Behind the front wall of a carrier's load bay sits the electronics. The wall has an access opening, and this part closes it against rain and dust (IP54).

Heights are from the bay's floor, widths from its centre line. The opening is 640 x 160 mm, with its middle 173 mm up. Ten M6 rivet nuts surround it: at 0, 173 and 346 mm to either side, 75 mm up; and again 275 mm up, except that the outermost pair is at 260 mm. Their heads are 13 mm across and stand 3.5 mm proud. A 5 mm foam seal, cut to your outline, is squeezed to that height and pushes back with 25 kPa.

Cable glands below reach 56 mm up. A rope guide above begins at 310 mm. The side walls are 387 mm out. Cargo may bump it. Quantity: 20 a year.

A flat, removable panel is enough here, and the question is how stiff it must be. The foam covers about 80,000 mm2 and pushes with 2 kN, or 200 N a screw. Between screws up to 185 mm apart, a strip of 2.5 mm aluminium clamped at both ends bows by about 0.8 mm. The foam is squeezed by 1.5 mm, so it still seals at mid-span. In 2 mm sheet the bow would double and take all of the squeeze.

So it is 2.5 mm 5052, laser-cut and painted, with no folds.

The outline is 750 x 245 mm, from 60 to 305 mm above the floor. That clears the glands by 4 mm, the rope guide by 5 mm and the side walls by 12 mm. It laps the opening by 55 mm at the sides, 52 mm above and 33 mm below, which leaves foam on both sides of every screw.

The holes are 6.6 mm, normal clearance for M6, so ten screws find their nuts. The corners have a 6 mm radius.

The part in build123d (millimetres):

```python
"""Hatch."""

from build123d import *

CLEAR = {3: 3.4, 4: 4.5, 5: 5.5, 6: 6.6, 8: 9, 10: 11, 12: 13.5}  # clearance holes, ISO 273
SHEET_T = 2.5
HATCH = (750, 245)
HATCH_W = 182.5
HATCH_SCREWS = [(173 * k, w) for k in range(-2, 3) for w in (75, 260 if abs(k) == 2 else 275)]


def holes(spots, d):
    """Holes in the sketch that is being drawn."""
    with Locations(*spots):
        Circle(d / 2, mode=Mode.SUBTRACT)


with BuildPart() as hatch:
    with BuildSketch():
        with Locations((0, HATCH_W)):
            RectangleRounded(*HATCH, 6)
        holes(HATCH_SCREWS, CLEAR[6])
    extrude(amount=SHEET_T)

result = hatch.part
```
